An overhead switch is turned on and off from the floor with a hooked pole that can only pull down. Design the handle.

Datum: the hub's axis, x along the handle, z 0 at the shoulder that it lies on; mm.

- Hub: a tenon 19.94 across with two flats 10 apart, parallel to the handle; an M5 screw clamps from above.
- Travel: 90°, centred on the long axis of a cover 197 wide. Keep inside its edges and above z −24.
- Stops: two upright lugs, 30 to 60 from the axis, z −21 to −3. Their faces lie at y −18.3: one at x 30 to 60 when off, the other at x −60 to −30 when on.
- Hasp at off: its face at y −21.3, with an 8 mm hole at x 75, z −12.2.
- Torque needed: about 7.5 N·m within 20° of mid-travel, where the handle lies level, and next to none beyond; with at most 100 N of pull. Must survive 150 N.
- 3,000 a year.

Because the pole only pulls down, the handle has two arms with an eye at each end: one eye turns the switch on, the other off. The eyes are 16 mm wide and 100 mm from the axis, so 7.5 N·m takes 75 N with the arm level, and 80 N at 20° from level. At 45° the arm's end is 84 mm from the cover's middle, inside its edge at 99 mm.

It is cut by laser from 2.66 mm S235 steel, 26 mm wide, then bent and zinc plated.

One flange, bent down 23 mm along one edge, does three jobs. Its outer face, 18.3 mm from the centre line, meets both stops. It stiffens the arms. It also carries the 8 mm padlock hole, 3 mm from the hasp.

The hub's slot runs lengthwise and leaves 8 mm of steel at each side. 150 N at the eye bends that section to about 53 MPa, without counting the flange.

The part in FreeCAD (millimetres):

```python
"""Handle, drawn upside down: its top lies on z = 0, and y and z run opposite to the brief's. An eye at each end takes the pole's hook; the flange meets the stops and takes the padlock."""

import math

import FreeCAD as App
import Part
from FreeCAD import Vector

G16 = 1.52
G12 = 2.66
JOURNAL_PLAY = 0.06
DEPTH = 110
COVER_TOP = DEPTH + G16
JOURNAL = 20
FLATS = 10
HUB_H = 24
HANDLE_R, HANDLE_W, STOP_LUG = 100, 26, (30, 60)
HASP_X = 75
HASP_W = 22
PADLOCK_Z = 126
PADLOCK_D = 8
HANDLE_Z = COVER_TOP + G12 + HUB_H


def flange(a, b, t, height):
    """A flange bent up to the right of the edge a-b of a plate on z = 0; inner radius of one thickness."""
    along = b - a
    out = along.cross(Vector(0, 0, 1)).normalize()

    def point(u, v):
        return a + out * u + Vector(0, 0, v)

    s = math.sqrt(0.5)
    p1, p2, p3, p4 = point(-1, 0), point(0, 0), point(2 * t, 2 * t), point(2 * t, height)
    p5, p6, p7, p8 = point(t, height), point(t, 2 * t), point(0, t), point(-1, t)
    section = Part.Wire([
        Part.LineSegment(p1, p2).toShape(),
        Part.Arc(p2, point(2 * t * s, 2 * t * (1 - s)), p3).toShape(),
        Part.LineSegment(p3, p4).toShape(),
        Part.LineSegment(p4, p5).toShape(),
        Part.LineSegment(p5, p6).toShape(),
        Part.Arc(p6, point(t * s, t * (2 - s)), p7).toShape(),
        Part.LineSegment(p7, p8).toShape(),
        Part.LineSegment(p8, p1).toShape(),
    ])
    return Part.Face(section).extrude(along)


def tenon(height, over=0):
    """The hub between its flats, larger all round by over."""
    width = FLATS + 2 * over
    cylinder = Part.makeCylinder((JOURNAL - JOURNAL_PLAY) / 2 + over, height)
    return cylinder.common(Part.makeBox(2 * JOURNAL, width, height, Vector(-JOURNAL, -width / 2, 0)))


r = HANDLE_W / 2
outline = Part.Wire([
    Part.LineSegment(Vector(-HANDLE_R, -r, 0), Vector(HANDLE_R, -r, 0)).toShape(),
    Part.Arc(Vector(HANDLE_R, -r, 0), Vector(HANDLE_R + r, 0, 0), Vector(HANDLE_R, r, 0)).toShape(),
    Part.LineSegment(Vector(HANDLE_R, r, 0), Vector(-HANDLE_R, r, 0)).toShape(),
    Part.Arc(Vector(-HANDLE_R, r, 0), Vector(-HANDLE_R - r, 0, 0), Vector(-HANDLE_R, -r, 0)).toShape(),
])
handle = Part.Face(outline).extrude(Vector(0, 0, G12))
for x in (-HANDLE_R, HANDLE_R):
    handle = handle.cut(Part.makeCylinder(8, G12, Vector(x, 0, 0)))
handle = handle.cut(tenon(G12, 0.05))

handle = handle.fuse(flange(Vector(HASP_X + HASP_W / 2, r, 0), Vector(-STOP_LUG[1], r, 0), G12, 23)).removeSplitter()
handle = handle.cut(Part.makeCylinder(
    PADLOCK_D / 2, HANDLE_W, Vector(HASP_X, 0, HANDLE_Z + G12 - PADLOCK_Z), Vector(0, 1, 0)))

result = handle
Part.show(result)
```
